When a robot's turret overruns its range, a lug pushes a 25 mm thick slider along this rod against a crushable cup at either end. The rod spans two iron walls with inner faces 167 mm apart, one 28.5 mm thick and the other 23.5 mm, and goes in from the side of the thicker one; slider, cups and walls are bored to suit it, and the cups leave 32 mm round it. At worst the lug pushes with 35 kN, 28 mm above the rod's axis, with the slider 57 mm off centre, while the cup pushes back with 27 kN along the axis. The slider's friction must not drag the rod along. We need 400 a year.

The lug pushes above the axis, so the slider tries to tip, and the rod must hold it by bending. The couple is 35 x 28 = 980 N m. Each end then bears 980 / 0.18 = 5.5 kN, and the rod's moment beside the slider is about 730 N m.

At 22 mm diameter that is 700 MPa, or up to 730 with the friction's pull along the rod. At 20 mm it would be over 900. I use 42CrMo4 bar, bought quenched and tempered, which yields at about 750 MPa in this size. The margin is small, but the load comes only in a crash.

Only the ends are turned. The rod reaches 12.5 mm into each wall, about half its thickness, so it can bend without prying the iron. One end is a 16 mm stub with an M10 thread. A screw from outside draws the shoulder against the wall, and that holds the rod against the 8 kN of friction. The overall length is 192 mm.

CAD program (build123d, mm):

```python
"""Stop rod."""

import math
from dataclasses import dataclass
from build123d import *

THREAD_PITCH = {3: 0.5, 4: 0.7, 5: 0.8, 6: 1, 8: 1.25, 10: 1.5, 12: 1.75, 16: 2, 32: 1.5}
TAP_DRILL = {3: 2.5, 4: 3.3, 5: 4.2, 6: 5, 8: 6.8, 10: 8.5, 12: 10.2, 16: 14, 32: 30.5}
STOP_ROD_D = 22
STOP_STUB_D = 16
STOP_STUB_L = 12.5
STOP_T = 25
STOP_TRAVEL = 29
STOP_BUFFER_L = 42


def spot(way, level, u=0, v=0):
    return Vector({"X": (level, u, v), "Y": (u, level, v), "Z": (u, v, level)}[way[-1]])


def toward(way):
    return spot(way, -1 if way[0] == "-" else 1)


def facing(way, level, u=0, v=0, turn=0):
    """A place on a face: its z points out of the face, and its x along u."""
    return Plane(spot(way, level, u, v), spot(way, 0, 1, 0), toward(way)).location * Rot(0, 0, turn)


def chamfered(points):
    """A profile of (r, z) or (r, z, chamfer) as plain points."""
    out = []
    for before, p, after in zip(points[-1:] + points[:-1], points, points[1:] + points[:1]):
        out += [tuple(p[i] + (q[i] - p[i]) * p[2] / math.dist(p[:2], q[:2]) for i in (0, 1)) for q in (before, after)] if len(p) > 2 else [p]
    return out


def section(points):
    """Half the section of a round piece, to be revolved about z."""
    return Face(Wire.make_polygon([(r, 0, z) for r, z in chamfered(points)]))


def lathed(points):
    return Solid.revolve(section(points), 360, Axis.Z)


@dataclass
class Holes:
    """kind: "drill", "flat" (a counterbore or spot face), "ream" or "tap" (d is the thread, depth its length)."""
    kind: str
    way: str
    level: float
    points: list
    d: float
    depth: float
    over: float = 0
    through: float = 0

    @property
    def drill(self):
        return TAP_DRILL[self.d] if self.kind == "tap" else round(self.d, 1) - 0.2 if self.kind == "ream" else self.d

    @property
    def drilled(self):
        return self.through or self.depth + (3 * THREAD_PITCH[self.d] if self.kind == "tap" else 2 if self.kind == "ream" else 0)

    @property
    def tip(self):
        """Drills over 25 have a flat bottom."""
        return 0 if self.kind == "flat" or self.drill > 25 else self.drill / 2 / math.tan(math.radians(59))

    def solids(self):
        r, core = self.d / 2, self.drill / 2
        step = [(core, -self.drilled), (core, -self.depth)] if core < r else []
        hole = lathed([(0, -self.drilled - self.tip), *step, (r, -self.depth), (r, self.over), (0, self.over)])
        return [facing(self.way, self.level, *p) * hole for p in self.points]

    def places(self, lift=0):
        return [facing(self.way, self.level, *p) * Pos(0, 0, lift) for p in self.points]


def machine(features):
    """Cuts the features, one after the other, from the piece that is being built."""
    for feature in features.values():
        add(feature.solids(), mode=Mode.SUBTRACT)


STOP_END_Y = STOP_T / 2 + STOP_TRAVEL + STOP_BUFFER_L
STOP_ROD_L = 2 * STOP_END_Y + STOP_STUB_L
STOP_ROD = [(0, -STOP_STUB_L), (STOP_STUB_D / 2, -STOP_STUB_L, 1), (STOP_STUB_D / 2, 0), (STOP_ROD_D / 2, 0, 1), (STOP_ROD_D / 2, STOP_ROD_L, 0.5), (0, STOP_ROD_L)]
STOP_ROD_CUTS = {"end thread": Holes("tap", "-Z", -STOP_STUB_L, [(0, 0)], 10, 20)}  # a screw draws the shoulder against its wall, so that the slider can't drag the rod along
profile = STOP_ROD
features = STOP_ROD_CUTS

with BuildPart() as part:
    revolve(section(profile), Axis.Z)
    machine(features)

result = part.part
```
